- Closes the top of a welded box that holds two delimbing knives, and anchors their cylinders.
- Datum: rear plate's front face x = 0, middle y = 0, roof's underside z = 0.
- Front plate at x = 260; side cowls at y = ±227.
- Cylinder lugs, 15 mm thick, are welded underneath. At y = 190 they start at x = 146.5 and 198.5; at y = −190, at x = 46.5 and 98.5. Their pins lie 37 mm below the roof, and each pair takes 50 kN, mostly sideways.
- Hose ports rise to z = 12 at (202, 53), (202, 79), (58, −53) and (58, −79). More hoses and a cable come through near (130, −84) and (120, 103).
- Two rubber buffers with M10 studs, 18 mm long, stand on top at x = 35 and 95, y = 0. Each is pressed down with up to 21 kN.
- Six a year, used outdoors.

Two 50 kN cylinders push against this plate's lugs and two buffers press on it, and hoses still have to come through. I use 25 mm S355, laser-cut to 260 × 454 mm, drilled, and welded to the plates round it.

Two windows, 200 × 79 mm with 20 mm corners, take all the ports, hoses and the cable. They leave 30 mm bands at front and rear, where the end plates stiffen the roof, and full plate above the lugs.

Between the windows a 72 mm strip carries the buffers. Taken as built in over 200 mm, it sees about 0.72 kNm at its rear end: 720,000 / (72 × 25² / 6) = 96 MPa. The 25 mm thickness also takes the whole 18 mm stud in a tapped hole.

The part in build123d (millimetres):

```python
"""Knife roof. The brief's x = 0 lies at x = 700 here; y and z are the same."""

import math
from collections import namedtuple
from build123d import *

Round = namedtuple("Round", "x y r")  # a circle that an outline wraps; a negative r is hollow
BULKHEAD_X = 675
NOSE_X = 960
BULKHEAD_T = 25
COWL_OUT, COWL_T = 235, 8
COWL_IN = COWL_OUT - COWL_T
ROOF_T = 25
BUFFER_X = (735, 795)


def polar(r, angle, centre=(0, 0)):
    return (centre[0] + r * math.cos(math.radians(angle)), centre[1] + r * math.sin(math.radians(angle)))


def heading(a, b):
    return math.degrees(math.atan2(b[1] - a[1], b[0] - a[0]))


def outline(*nodes):
    """A face through corners (x, y), rounded corners (x, y, radius) and Round circles; anticlockwise if it has circles."""
    wraps = [n.r if isinstance(n, Round) else 0 for n in nodes]
    ways = [heading(a, b) - math.degrees(math.asin((rb - ra) / math.dist(a[:2], b[:2])))
            for a, b, ra, rb in zip(nodes, nodes[1:] + nodes[:1], wraps, wraps[1:] + wraps[:1])]
    ends = []
    for k, node in enumerate(nodes):
        into, out = ways[k - 1], ways[k]
        if wraps[k]:
            ends.append((polar(wraps[k], into - 90, node), polar(wraps[k], out - 90, node)))
        else:
            back = node[2] * abs(math.tan(math.radians(out - into) / 2)) if len(node) > 2 else 0
            ends.append((polar(-back, into, node), polar(back, out, node)))
    edges = []
    for k, (start, end) in enumerate(ends):
        if math.dist(start, end) > 1e-6:
            edges.append(Edge.make_tangent_arc(start, polar(1, ways[k - 1]), end))
        if math.dist(end, following := ends[(k + 1) % len(ends)][0]) > 1e-6:
            edges.append(Edge.make_line(end, following))
    face = Face(Wire(edges))
    return face if face.normal_at().Z > 0 else -face


def rectangle(x0, x1, y0, y1, r=0):
    return outline((x0, y0, r), (x1, y0, r), (x1, y1, r), (x0, y1, r))


with BuildPart() as part:
    extrude(rectangle(BULKHEAD_X + BULKHEAD_T, NOSE_X, -COWL_IN, COWL_IN), ROOF_T)
    for y in (-1, 1):
        extrude(rectangle(730, 930, y * 36, y * 115, 20), ROOF_T, mode=Mode.SUBTRACT)
    with Locations(*((x, 0) for x in BUFFER_X)):
        Hole(10 / 2)

result = part.part
```
